The mower's motor cup screws up and down by hand through 90° and 30 mm. Something has to click it into five heights and hold it there against 0.4 N m from weight and motor. Aim for about twice that.

Datum is the top of the fixed ring above the cup; radii are from the cup's axis. A 3.5 mm screw in the ring sits at radius 45.8. In line with it the ring has a slot 12.4 mm wide, open from the middle out to radius 37.6. The cup's bore is 35 mm in radius, with five upright flutes 22.5° apart, each a 2.5 mm radius centred at 33.4. They start at the cup's rim, which travels between 5 and 35 mm below datum, and run 40 mm down. The motor inside has a radius of 28.5 mm.

Damp air, a few clicks a week, 20,000 a year.

At the cup's lowest setting the flutes begin 35 mm below the ring, and at the highest they end at 45 mm. A tongue about 41 mm down therefore meets them at all five heights.

A single strip does it: flat under the screw, down through the slot, then outward. Once fitted, the leg runs at about radius 30.4, between motor and cup. Stainless 301 strip, 0.8 × 12 mm, is stamped and bent round 3.2 mm radii, 101° at the upper bend and 90° at the lower. With both bends at 90° its tongue would barely touch the flutes, press with less than 1 N and hold no height. At 101° the free tongue stands about 7 mm further out and, once fitted, presses with about 18 N. The model shows the spring free. Across the screw's hole, where 8.1 mm of width is left, that gives 18 × 41 = 740 N mm on 0.86 mm³, or 860 MPa, which spring-hard strip stands.

Near the bottom the strip narrows to 4 mm and tapers to a 1.8 mm tip, so that it enters the flute and rides out again when the cup is turned. The screw hole is 3.9 mm.

The model, in CadQuery:

```python
"""Detent spring. From its heel on the ring, inward along X, down, and out again to a tongue that clicks into the cup's flutes.

Drawn free: its upper bend is 101 degrees, and the cup pushes the tongue back inward.
"""

import math
import cadquery as cq

CLEAR = 3.9
DRUM_POST_R = 45.8
DETENT_RUNS, DETENT_T, DETENT_W, DETENT_R, DETENT_HEEL = [(17.5, -101), (34, -90), (2.1, 0)], 0.8, 12, 3.2, 51.5
DETENT_NECK, DETENT_NOSE = 2, (4, 1.2, 1.8)  # it narrows this far above the last bend; the nose's width, taper and tip


def strip_section(runs, thick, radius):
    """The edge of a bent strip, from the origin along X: runs of (straight, bend), bends upward positive."""

    def turn(outline, heading, bend):
        # the strip lies to the left of its outline, so a left turn is the outside of a bend
        if not bend:
            return outline
        r = radius + thick if bend > 0 else radius
        chord = 2 * r * math.sin(math.radians(abs(bend) / 2))
        a = math.radians(heading + bend / 2)
        return outline.tangentArcPoint((chord * math.cos(a), chord * math.sin(a)))

    outline, heading = cq.Workplane("XZ"), 0
    for straight, bend in runs:
        outline = turn(outline.polarLine(straight, heading), heading, bend)
        heading += bend
    outline = outline.polarLine(thick, heading + 90)
    heading += 180
    for straight, bend in reversed(runs):
        outline = turn(outline, heading, -bend)
        heading -= bend
        outline = outline.polarLine(straight, heading)
    return outline.close()


spring = strip_section(DETENT_RUNS, DETENT_T, DETENT_R).extrude(DETENT_W / 2, both=True)

(arm, bend), (leg, _), (foot, _) = DETENT_RUNS
leaning = cq.Plane(cq.Location((arm, 0, -DETENT_R), (0, -90 - bend, 0)))  # in the upper bend's centre, square to the leg
neck, taper, tip = DETENT_NOSE
side = [(0, tip / 2), (taper, neck / 2), (4 * DETENT_R, neck / 2)]
waste = (
    cq.Workplane(leaning)
    .workplane(offset=DETENT_NECK - leg)
    .center(-foot, 0)
    .polyline([*side, (4 * DETENT_R, DETENT_W / 2), (0, DETENT_W / 2)])
    .close()
    .extrude(-3 * DETENT_R)
)
spring = spring.cut(waste).cut(waste.mirror("XZ"))

hole = cq.Workplane("XY", origin=(DETENT_HEEL - DRUM_POST_R, 0, 0)).circle(CLEAR / 2).extrude(DETENT_T)
result = spring.cut(hole)
```
